- Links the nose bar of a mower's front bumper to the short bar at the machine's corner, which lies further back.
- Datum: where its axis meets the corner bar's axis. It meets the nose bar's axis 256 mm nearer the middle and 60 mm further forward. All three lie at one height.
- Both neighbours run straight across the machine. They are steel, 40 mm high and 30 mm deep, and the faces should run through without a step.
- Load: pushing brush with 1 kN on the bumper's middle bends this piece with up to 139 N m at its inner end.
- Stones, wet grass, scraping.
- 600 are needed yearly, half for each side of the machine; one shape should do for both.

The faces have to run through, so this is the same outside section as its neighbours, 40 × 30 mm. A hollow section with a 2 mm wall is enough: bent across its 30 mm depth it has 2390 mm³, and 139 N m gives 58 MPa in S235.

The offset of 60 in 256 mm turns the line by 13.2° at each end. Mitres at half that, 6.6°, make the cut faces match, so the weld runs round two equal outlines. Bending one long tube would also work, but it needs tooling for the section and leaves rounded corners.

Its neighbours are parallel, so the two mitres are parallel as well. The saw keeps one angle for both cuts, and the piece measures 263 mm along its axis. It is symmetrical about its mid-height, so turned over it fits the other side of the machine. There are no holes, because nothing is bolted to it.

The model, in CadQuery:

```python
"""Bumper wing. The origin is the datum; x runs along the piece to the nose bar, its height lies along y, and z points to the front."""

import math
import cadquery as cq


def polar(radius, angle, centre=(0, 0)):
    return centre[0] + radius * math.cos(math.radians(angle)), centre[1] + radius * math.sin(math.radians(angle))


def heading(a, b):
    return math.degrees(math.atan2(b[1] - a[1], b[0] - a[0]))


def beside(points, gap):
    """The open line that runs gap to the left of the given one."""
    ways = [heading(a, b) for a, b in zip(points, points[1:])]
    turns = [(b - a + 180) % 360 - 180 for a, b in zip(ways[:1] + ways, ways + ways[-1:])]
    return [polar(gap / math.cos(math.radians(turn / 2)), way + turn / 2 + 90, p) for p, way, turn in zip(points, ways[:1] + ways, turns)]


TUBE, TUBE_WALL, TUBE_R = 30, 2, 3
FRAME_LINE = [(612, 298), (612, 498), (476, 620), (55, 620), (-490, 557), (-592, 480), (-592, 228)]  # outer edge, rear to front
FRAME_MID = beside(FRAME_LINE, TUBE / 2)
NOSE_X, NOSE_Y = -652, 330  # the nose bar's front face, and how far from the middle its axis meets the wing's
BUMPER_H, BUMPER_END = 40, 685
BUMPER_HALF = [(NOSE_X + TUBE / 2, NOSE_Y), (FRAME_MID[-1][0], 586), (FRAME_MID[-1][0], BUMPER_END)]
BUMPER_LINE = [(x, -y) for x, y in BUMPER_HALF[::-1]] + BUMPER_HALF


def box_bar(w, h, r, start, length):
    return (
        cq.Workplane("YZ", origin=(start, 0, 0))
        .rect(w, h)
        .extrude(length)
        .edges("|X")
        .fillet(r)
    )


def mitres(line, k):
    """Length of the k-th tube of a mitred run, and half the turn at each of its ends."""
    ways = [heading(a, b) for a, b in zip(line, line[1:])]
    turns = [((b - a + 180) % 360 - 180) / 2 for a, b in zip(ways[:1] + ways, ways + ways[-1:])]
    return math.dist(line[k], line[k + 1]), turns[k], turns[k + 1]


def mitred_tube(line, k, w, h):
    """Along x, w along y and h along z; a positive turn leads toward +z, a negative one back."""
    length, first, last = mitres(line, k)
    near = h * math.tan(math.radians(first))
    far = h * math.tan(math.radians(last))

    outer = box_bar(w, h, TUBE_R, -h, length + 2 * h)
    bore = box_bar(w - 2 * TUBE_WALL, h - 2 * TUBE_WALL, TUBE_R - TUBE_WALL, -2 * h, length + 4 * h)
    # side view between the two mitre planes
    side = (
        cq.Workplane("XZ")
        .polyline([(-near, -h), (length + far, -h), (length - far, h), (near, h)])
        .close()
        .extrude(w, both=True)
    )
    return outer.cut(bore).intersect(side)


result = mitred_tube(BUMPER_LINE, 1, BUMPER_H, TUBE)
```
